**Task:** keep two batteries in place in a mobile robot, also when it is carried on its side or turned over, and when it hits something (3 g).

- The batteries stand side by side. Each is 151 mm long, 65 mm wide and weighs 2.2 kg. Walls hold them sideways; nothing else holds them lengthwise.
- Their tops are 7 mm below the surfaces to which this part is screwed. These lie along both sides, with M4 threads 71 mm from the middle plane and 20 mm each side of the batteries' mid-length.
- A foam cushion 10 mm thick goes between.
- Terminals: at one end of each battery, 22.5 mm each side of its centre line, 7 mm wide and 5 mm high.
- Pull loops on the batteries' ends reach up to 24 mm below their tops.
- An electronics platform lies 15 mm above the screwed surfaces.
- 4 a year.

Two directions need holding: upwards and lengthwise. A flat plate across both batteries does the first. It squeezes the 10 mm cushion to 7 mm, which takes up differences in battery height and stops rattling.

For the second, four fingers fold down over the batteries' ends, with 0.5 mm of play. They overlap the ends by 17 mm and stop above the pull loops. Each is 20 mm wide and lies on its battery's centre line, 9 mm clear of both terminals, so plugs can be pulled with the clamp on.

In a 3 g knock the batteries push with 4.4 × 9.81 × 3 = 130 N, or 65 N on each of two fingers. Even at the tip, 25 mm below the middle of the plate's thickness, that gives 1,625 N mm on 13.3 mm³, about 120 N/mm². Sheet of 5052-H32, 2 mm thick, stays elastic at that.

The plate is cut by laser with its four arms, and each arm takes one fold. Four M4 screws free both batteries.

The model, in build123d:

```python
"""Battery clamp."""

import math
from collections import namedtuple
from build123d import *

WALL_T = 8
INNER_OUT = 67
CLAMP_SCREW_X = 20
INNER_MID = INNER_OUT + WALL_T / 2
SHEET = 2
BATTERY = (151, 65, 94)
DOWN = (0, 0, -1)
RISE = (Align.CENTER, Align.CENTER, Align.MIN)
THREAD_PITCH = {2.5: 0.45, 3: 0.5, 4: 0.7, 5: 0.8, 6: 1}
CLEARANCE = {2.5: 2.9, 3: 3.4, 4: 4.5, 5: 5.5, 6: 6.6}
SUNK_HEAD = 2.24  # ISO 10642
Bore = namedtuple("Bore", "kind size at way depth")  # kind: plain or reamed (size is the diameter), clear, sunk, tap (through) or blind (tapped)


def bores(kind, size, points, z, depth=None, way=DOWN):
    """Holes that start at height z of a plate; without a depth they run down to its underside."""
    return [Bore(kind, size, Vector(x, y, z), Vector(way), depth or z) for x, y in points]


def bore_diameter(hole):
    return CLEARANCE[hole.size] if hole.kind in ("clear", "sunk") else hole.size


def tap_drill_depth(hole):
    return hole.depth + 3 * THREAD_PITCH[hole.size]


def drill(holes):
    """Cuts the holes into the part that is being built."""
    for shape in dict.fromkeys((h.kind, h.size, h.depth) for h in holes):
        alike = [h for h in holes if (h.kind, h.size, h.depth) == shape]
        hole = alike[0]
        with Locations(*[Plane(h.at, z_dir=h.way) for h in alike]):
            Cylinder(bore_diameter(hole) / 2, hole.depth, align=RISE, mode=Mode.SUBTRACT)
            if hole.kind == "sunk":
                head = SUNK_HEAD * hole.size / 2
                Cone(head, 1, head - 1, align=RISE, mode=Mode.SUBTRACT)
            if hole.kind == "blind":
                Cylinder((hole.size - THREAD_PITCH[hole.size]) / 2, tap_drill_depth(hole), align=RISE, mode=Mode.SUBTRACT)


def flange(a, b, leg, angle=90, t=SHEET, radius=None, wings=0):
    """Folds a flange along the edge from a to b of a sheet that lies on z = 0, left of that edge. A positive angle folds up."""
    radius, turn, sign = radius or t, math.radians(abs(angle)), math.copysign(1, angle)
    along = (Vector(b) - Vector(a)).normalized()
    plane = Plane(Vector(*b, t / 2), x_dir=(along.Y, -along.X, 0), z_dir=-along)
    length = (Vector(b) - Vector(a)).length

    def point(r, swept, run=0):
        return r * math.sin(swept) + run * math.cos(swept), sign * (radius + t / 2 - r * math.cos(swept) + run * math.sin(swept))

    with BuildSketch(plane) as knee:
        with BuildLine():
            for r in (radius, radius + t):
                ThreePointArc(point(r, 0), point(r, turn / 2), point(r, turn))
            for swept in (0, turn):
                Line(point(radius, swept), point(radius + t, swept))
        make_face()
    extrude(knee.sketch, amount=length, dir=-along)
    with BuildSketch(plane.offset(-wings)) as straight:
        Polygon(point(radius, turn), point(radius + t, turn), point(radius + t, turn, leg), point(radius, turn, leg), align=None)
    extrude(straight.sketch, amount=length + 2 * wings, dir=-along)


def corners(size, centre=(0, 0)):
    return [(centre[0] + i * size[0] / 2, centre[1] + j * size[1] / 2) for i in (-1, 1) for j in (-1, 1)]


def polar(radius, degrees, centre=(0, 0)):
    return centre[0] + radius * math.cos(math.radians(degrees)), centre[1] + radius * math.sin(math.radians(degrees))


def both_x(points):
    return [(s * x, y) for x, y in points for s in (-1, 1)]


def both_y(points):
    return [(x, s * y) for x, y in points for s in (-1, 1)]


def pair(centre, pitch, turn=0):
    return [polar(s * pitch / 2, turn, centre) for s in (-1, 1)]


CLAMP_SCREWS = both_x([(CLAMP_SCREW_X, -INNER_MID)])
BATTERY_CLAMP_HOLES = bores("clear", 4, both_y(CLAMP_SCREWS), SHEET)

end, finger, middle = BATTERY[0] / 2 + 0.5 - SHEET, 10, BATTERY[1] / 2
with BuildPart() as clamp:
    with BuildSketch():
        RectangleRounded(2 * CLAMP_SCREW_X + 16, 2 * INNER_MID + 14, 4)
        with Locations(*pair((0, 0), 2 * middle, 90)):
            Rectangle(2 * end, 2 * finger)
    extrude(amount=SHEET)
    for x, y in corners((2 * end, 2 * middle)):
        s = math.copysign(finger, x)
        flange((x, y - s), (x, y + s), 22, -90)
    drill(BATTERY_CLAMP_HOLES)

result = clamp.part
```
